- A user turns this sleeve by hand, with 2 N m, to open and close a stirrer's chuck. All heights are from the chuck's nose face.
- Nut: 34 mm across its knurled rim, from 18 to 24 mm. It must turn with the sleeve. Four notches in its underside, 4 mm wide and 2.5 mm high, are open to its rim. As the chuck opens, the nut pushes down.
- Chuck body: 20 mm across up to 26.5 mm, then a 33.6 mm flange. The sleeve turns below 10 mm; jaws protrude above.
- Below, a circlip 23.4 mm across, with its top at 3 mm, keeps the sleeve on.
- Above, a separate grip ring starts at 29.5 mm.
- Around it, a soft guard leaves 39.6 mm at the top, 39 mm at 8 mm and 36 mm at 3.3 mm.
- Wet or gloved hands; wiped with isopropyl alcohol.
- 3,000 a year.

The sleeve must pass a hand's 2 N m to the nut without slip. I mould it in PBT with 30% glass, which is stiff and hardly swells, so its press fit stays tight.

The 33.9 mm seat stretches by 0.1 / 34 = 0.3% over the nut. Four lugs in the notches carry the torque: 2,000 / 16.5 / 4 = 30 N each. A ledge under the nut takes its push as the chuck opens, and a 2.5 mm floor passes that to the circlip. The floor's 20.3 mm bore runs on the body.

The sleeve is 39 mm across at the top, 0.3 mm clear of the guard all round. Its lower edge has a 5 mm radius, as a sharp corner would foul the guard where that closes in. The top ends 0.5 mm short of the grip ring.

Twelve flutes give wet fingers a hold. They deepen towards the nose, so the mould opens that way.

The model, in OpenSCAD:

```openscad
// Chuck sleeve.

$fn = 192;

DRAFT = 1;
BODY_D = 20;
NUT_D = 34;
NUT_Z = 18;
NUT_TOP = 24;
KNURL = 0.1;
NOTCHES = 4;
NOTCH_W = 4;
NOTCH_H = 2.5;
NOTCH_ROUND = 0.5;
SLEEVE_D = 39;
SLEEVE_Z = 3.3;
SLEEVE_TOP = 29;
FLUTES = 12;
EPS = 0.01;

r = SLEEVE_D / 2;
seat = NUT_D / 2 - KNURL / 2;
bore = BODY_D / 2 + 0.15;

function unit(v) = v / norm(v);

// Points of the arc that rounds corner p between its neighbours a and b.
function arc(a, p, b, radius, steps = 24) =
    let (
        u = unit(a - p),
        v = unit(b - p),
        half = acos(u * v) / 2,
        centre = p + unit(u + v) * radius / sin(half),
        start = p + u * radius / tan(half) - centre,
        from = atan2(start[1], start[0]),
        sweep = (cross(-u, v) > 0 ? 1 : -1) * (180 - 2 * half)
    )
    [for (i = [0 : steps])
        let (t = from + sweep * i / steps)
        centre + radius * [cos(t), sin(t)]];

// A body of revolution about Z from [radius, z] corners; rounds are [index of a corner, radius].
module turned(profile, rounds = []) {
    n = len(profile);
    rotate_extrude()
        polygon([for (k = [0 : n - 1])
            let (found = [for (q = rounds) if (q[0] == k) q[1]])
            each (len(found) == 0
                ? [profile[k]]
                : arc(profile[(k + n - 1) % n], profile[k], profile[(k + 1) % n], found[0]))]);
}

module lug() {
    length = 1.2;
    width = NOTCH_W - 0.1;
    height = NOTCH_H - NOTCH_ROUND + EPS;
    inset = 2 * height * tan(DRAFT);
    translate([seat - 0.9 + length / 2, 0, NUT_Z - EPS])
        linear_extrude(height = height, scale = [1 - inset / length, 1 - inset / width])
            square([length, width], center = true);
}

module flute() {
    height = SLEEVE_TOP - 3;
    translate([r + 1.8, 0, height])
        rotate([0, 1.5, 0])
            translate([0, 0, -height])
                cylinder(h = height, r1 = 2.8, r2 = 2.4);
}

difference() {
    union() {
        turned([
            [bore, SLEEVE_Z],
            [r - 0.4, SLEEVE_Z],
            [r, SLEEVE_TOP],
            [seat + 0.6, SLEEVE_TOP],
            [seat + 0.5, NUT_TOP],
            [seat, NUT_TOP - 0.5],
            [seat, NUT_Z],
            [seat - 1, NUT_Z],
            [seat - 1.2, SLEEVE_Z + 2.5],
            [bore, SLEEVE_Z + 2.5]
        ], [[1, 5], [8, 2.5]]);

        // lugs in the nut's notches
        for (i = [0 : NOTCHES - 1])
            rotate([0, 0, i * 360 / NOTCHES])
                lug();
    }

    for (i = [0 : FLUTES - 1])
        rotate([0, 0, i * 360 / FLUTES])
            flute();
}
```
